Observers loosen a telescope's clutches in the dark, often with gloves on, by a black plastic handwheel. This part goes round the wheel's edge, to be found by faint light and gripped.

Take the top of the wheel's upright wall as datum. The wall is 85.5 mm across there and 85.76 mm at 8 mm below, and its inner edge is 81 mm across. The wheel stands in an 88 mm hole in a fixed cover, whose top face is 9.1 mm below the datum; the part should hide that hole without rubbing, though hard tightening lowers the wheel another 0.2 mm. Turning the wheel takes up to 2 N m. It gets dew and sunlight. There are two on each telescope, so 8,000 a year.

An anodised aluminium ring keeps a bright colour in sun and dew and gives the fingers a firm edge. I turn it from 6061 and anodise it orange.

The section is an L. A 2 mm lip, open to 80 mm, rests on the wheel's wall, covers its edge and sets the height, so the glue needs no jig. Below it the bore is 86 mm, which leaves 0.12 to 0.25 mm for adhesive. On a 43 mm radius, 2 N m is 47 N over some 2,200 mm², or 0.02 MPa.

The outside is 92 mm, so the ring overlaps the cover's hole by 2 mm all round. It ends 8 mm below the lip, 1.1 mm above the cover, and still has 0.9 mm with the wheel hard down. The top edge has a 1 mm chamfer for the fingers.

The part in CadQuery (millimetres):

```python
"""Handwheel rim. z points up, and the top of the wheel's wall is at z = 36."""

import cadquery as cq

RIM_R, RIM_SEAT, RIM_FOOT, RIM_TOP = 46, 43, 28, 38  # two radii, then two heights


def turned(points):
    """A profile of (r, z) revolved about z."""
    return cq.Workplane("XZ").polyline(points).close().revolve(360, (0, 0, 0), (0, 1, 0))


RIM_OUTSIDE = [(RIM_R, RIM_FOOT), (RIM_R, RIM_TOP - 1), (RIM_R - 1, RIM_TOP)]
RIM_INSIDE = [(RIM_SEAT, RIM_FOOT), (RIM_SEAT, RIM_TOP - 2), (40, RIM_TOP - 2), (40, RIM_TOP)]

rim = turned(RIM_OUTSIDE + RIM_INSIDE[::-1])

result = rim
```
